Two rotors of a quadcopter turn clockwise, seen from above, and need a propeller of 228.6 mm diameter. It goes on a 5 mm shaft and is clamped between a 14 mm seat and a 14 mm washer, 8 mm apart. The motor's 37 mm crown lies 3 mm below the seat. Each propeller should lift 27 N at 14,000 rpm for a few seconds, with 0.42 N m at the shaft, and 9.7 N for long periods. It flies outdoors from 0 to 40 °C, gets damaged in crashes and is replaced often, so it must be cheap. 4,000 a year go on new aircraft.

Cheap, twisted blades in thousands mean injection moulding, and glass-filled nylon gives stiffness with some toughness. Three blades share the 27 N within the fixed diameter. Their pitch is about 130 mm over most of the outer half. The chord is widest, 24 mm, at 45 mm radius and tapers to a rounded tip; thickness falls from 4 mm at the root to 1 mm.

Each blade weighs about 3.9 g with its centre at 49 mm, so it pulls with 0.0039 x 0.049 x 1466² = 410 N, or about 17 MPa on a plain root 3 mm thick. Its 9 N of lift, 72 mm out on a section of roughly 8 mm³, adds about 80 MPa. Together that is about 97 MPa, near the 110 MPa or so that moist nylon of this grade bears at room temperature, and it bears less at 40 °C. Sharp corners at the hub would raise the stress by half or more, to about 145 MPa, and such a root could throw a blade. So the underside thickens from 25 mm radius inward, which makes the root 4 mm thick at the hub. That leaves 46 MPa of bending and 13 MPa of pull, about 60 MPa. In place of a fillet, both faces flare over the last 2 mm before the hub, by 1 mm below and 0.6 mm above, which is about all that the hub's height has room for. The flare's curve, of about 2 mm radius, raises the 60 MPa by a quarter or so, to 75 MPa. At the hub itself the root is then 5.6 mm thick and bears about 30 MPa, so even if the blunt corner left there doubles that, it stays near 60 MPa. The root still needs an overspeed test. The counter-clockwise propeller is this one's mirror image, and its designer is asked for the same root.

The hub is 16 mm across and 8 mm high. Six pockets from below leave walls of 1.2 to 2.2 mm, which cool evenly without sinking, and a closed top face for the washer. The blade roots are thicker and set last, so the first mouldings are sawn through there to look for voids.

The model, in CadQuery:

```python
"""Propeller CW. z points up the shaft; the origin is the middle of the hub, 4 mm above the motor's seat."""

import math
import cadquery as cq

PROP_D, TIP_R = 228.6, 3.5
BLADES, HUB_D, HUB_H, PROP_BORE, HUB_DRAFT, CAMBER, BLADE_EDGE = 3, 16, 8, 5, 1, 0.035, 0.6
POCKETS, POCKET_PCD, POCKET_D, POCKET_DEPTH = 6, 10.4, 3, 6.4  # cored from the hub's underside
ROOT_EXTRA, ROOT_END = 1, 25  # the underside thickens from this radius inward
FLARE_L, FLARE_LOW, FLARE_HIGH = 2, 1, 0.6  # both faces curve out into the hub, as a fillet would
BLADE_ROWS = [
    (5, 5.0, 2.2, -4.8, -2.2, 3.0),
    (15, 7.9, 3.1, -6.5, -3.5, 2.8),
    (25, 9.9, 4.3, -9.1, -4.5, 2.5),
    (35, 10.9, 5.1, -10.9, -4.7, 2.3),
    (45, 11.4, 5.2, -11.0, -4.1, 2.1),
    (55, 11.5, 4.7, -10.1, -3.3, 2.0),
    (65, 11.2, 3.8, -8.7, -2.6, 1.8),
    (75, 10.5, 2.8, -7.2, -2.1, 1.6),
    (85, 9.2, 1.7, -5.7, -1.9, 1.5),
    (95, 7.4, 0.6, -4.4, -1.9, 1.3),
    (105, 5.0, -0.5, -3.4, -2.0, 1.2),
    (115, 1.8, -1.5, -2.7, -2.1, 1.0),
]


def turned(profile):
    """A body of revolution about z from (radius, z) corners."""
    return cq.Workplane("XZ").polyline(profile).close().revolve(360, (0, 0, 0), (0, 1, 0))


def camber_point(row, u):
    """y and z of a blade's middle line, from its leading (u = 0) to its trailing edge (u = 1)."""
    _, y0, z0, y1, z1, _ = row
    return y0 + (y1 - y0) * u, z0 + (z1 - z0) * u + 4 * CAMBER * (y0 - y1) * u * (1 - u)


def root_rows():
    """Rows between the table's first two, close enough to follow the flare."""
    return [tuple(a + (b - a) * s for a, b in zip(*BLADE_ROWS[:2])) for s in (0.1, 0.2, 0.3, 0.4, 0.5, 0.7)]


def root_growth(x, y, u, way):
    """What a blade's upper (way = 1) or lower face (way = -1) gains toward the hub."""
    out = math.hypot(x, y) - HUB_D / 2
    flare = max(0, 1 - out / FLARE_L) ** 2
    if way > 0:
        return FLARE_HIGH * flare
    return FLARE_LOW * flare + ROOT_EXTRA * 2.6 * math.sqrt(u) * (1 - u) * max(0, 1 - out / (ROOT_END - HUB_D / 2))


def blade_section(row):
    steps = [0, 0.03, 0.1, 0.22, 0.4, 0.6, 0.8, 1]
    sides = []
    for way in (1, -1):
        points = []
        for u in steps:
            y, z = camber_point(row, u)
            half = (BLADE_EDGE + (row[5] - BLADE_EDGE) * 2.6 * math.sqrt(u) * (1 - u)) / 2
            points.append(cq.Vector(row[0], y, z + way * (half + root_growth(row[0], y, u, way))))
        sides.append(cq.Edge.makeSpline(points, parameters=[math.sqrt(u) for u in steps]))
    upper, lower = sides
    return cq.Wire.assembleEdges([
        upper,
        cq.Edge.makeLine(upper.endPoint(), lower.endPoint()),
        lower,
        cq.Edge.makeLine(lower.startPoint(), upper.startPoint()),
    ])


def hub_pockets():
    return (
        cq.Workplane("XY", origin=(0, 0, -HUB_H / 2))
        .polarArray(POCKET_PCD / 2, 0, 360, POCKETS)
        .circle(POCKET_D / 2)
        .extrude(POCKET_DEPTH, taper=HUB_DRAFT)
    )


def make_propeller_ccw():
    rim = HUB_D / 2 - HUB_H / 2 * math.tan(math.radians(HUB_DRAFT))
    blade = cq.Workplane(obj=cq.Solid.makeLoft([blade_section(row) for row in sorted(BLADE_ROWS + root_rows())]))
    # The blade ends just inside the hub; further in, the flare would rise past the hub's faces
    blade = blade.cut(cq.Workplane("XY").circle(HUB_D / 2 - 0.2).extrude(2 * HUB_H, both=True))
    tip = (
        cq.Workplane("XY", origin=(PROP_D / 2 - TIP_R, 0, 0))
        .moveTo(0, TIP_R)
        .threePointArc((TIP_R, 0), (0, -TIP_R))
        .lineTo(0, -2 * TIP_R)
        .lineTo(3 * TIP_R, -2 * TIP_R)
        .lineTo(3 * TIP_R, 2 * TIP_R)
        .lineTo(0, 2 * TIP_R)
        .close()
        .extrude(HUB_H, both=True)
    )
    blade = blade.cut(tip)

    propeller = turned([(0, -HUB_H / 2), (rim, -HUB_H / 2), (HUB_D / 2, 0), (rim, HUB_H / 2), (0, HUB_H / 2)])
    for i in range(BLADES):
        propeller = propeller.union(blade.rotate((0, 0, 0), (0, 0, 1), i * 360 / BLADES))
    bore = cq.Workplane("XY").circle(PROP_BORE / 2).extrude(HUB_H, both=True)
    return propeller.cut(hub_pockets()).cut(bore)


result = make_propeller_ccw().mirror("XZ")
```
